- Keeps a portable desk from scratching the table that it stands on.
- Sits under the base in a shallow recess, 227 x 377 mm and 1.5 mm deep, bordered by brass edging. The recess floor is flat plywood.
- Must keep the brass off the table, yet raise the box by no more than 1 mm: the other half of the desk lies on the same table, and the two must stay level.
- Load: a 10 kg box and 100 N from a writer, about 200 N in all, spread over the whole face.
- Slides on polished tables and in car boots.
- 120 a year.

Felt is soft enough for a polished table and can be glued straight to the plywood. At 2 mm thick it fills the 1.5 mm recess and stands 0.5 mm proud of the brass. That is half of the rise allowed, and the desk's two halves stay level.

One sheet of 226 x 376 mm covers the recess and leaves 0.5 mm to the brass on every side, so the edge does not ride up on the metal when it is laid. The raw edge is sheltered by the brass for three quarters of its height.

The 200 N spreads over 850 cm², only 2.4 kPa, so a full sheet is pressed far less than four small pads would be. It is laser-cut as a plain rectangle.

CAD program (CadQuery, mm):

```python
"""Felt."""

import cadquery as cq

DEPTH = 250
LENGTH = 400
FOOT = 0.5  # the felt stands proud of the brass
PLAY = 0.5
BAND = 11.5
BRASS = 1.5

x = DEPTH - 2 * (BAND + PLAY)
y = LENGTH - 2 * (BAND + PLAY)
z = FOOT + BRASS

result = cq.Workplane("XY").box(x, y, z, centered=(True, True, False))
```
